On each side of a robot's head a round ear hides an 80 mm hole where the visor and the rear shell meet, and serves as the hand screw that holds the visor on. It seats flat on a 40 mm clamping ring, 125 mm from the head's middle and 0.1 mm clear of the shells. It is pulled in by an M5 stud on its axis, of which 8 mm is available to the ear. The stud is fixed in the ear with thread lock, and turns in a threaded insert in the head. Staff unscrew it by hand when the visor comes off, and no screw may show. It must match the shells, which are painted white, and is wiped daily. A robot has two, which makes 400 a year.

A round part that is screwed on by hand is best as a turned disc, and at 400 a year bar stock needs no mould. ABS takes the same white paint as the shells.

The disc is 100 mm across, so it covers the 80 mm hole by 10 mm all round and gives the hand a good grip. Its rim is 9 mm thick with a 4 mm rounded edge. Two raised steps, 72 and 44 mm across, bring it to 14 mm at the middle.

That thickness hides the thread. A blind hole in the back, 6 mm across and 9 mm deep, takes an M5 insert 8 mm long, since a thread cut in ABS would strip more easily as the ear is tightened, and the stud's thread lock sets only between metals. The stud stays in the ear when it is unscrewed, so the wear of repeated removal falls on the insert in the head. More than 3 mm of plastic remains above the drill's point, so nothing shows outside.

CAD program (CadQuery, mm):

```python
"""Ear."""

import cadquery as cq

EAR_D = 100

part = (
    cq.Workplane("XY")
    .circle(EAR_D / 2)
    .extrude(9)
    .faces(">Z")
    .edges()
    .fillet(4)
    .faces(">Z")
    .workplane()
    .circle(36)
    .extrude(3)
    .faces(">Z")
    .edges()
    .chamfer(1.5)
    .faces(">Z")
    .workplane()
    .circle(22)
    .extrude(2)
    .faces(">Z")
    .edges()
    .chamfer(1.5)
)

# for an M5 insert
insert_hole = (
    cq.Workplane("XZ")
    .polyline([(0, 0), (3, 0), (3, 9), (0, 9 + 1.8)])
    .close()
    .revolve(360, (0, 0), (0, 1))
)

result = part.cut(insert_hole)
```
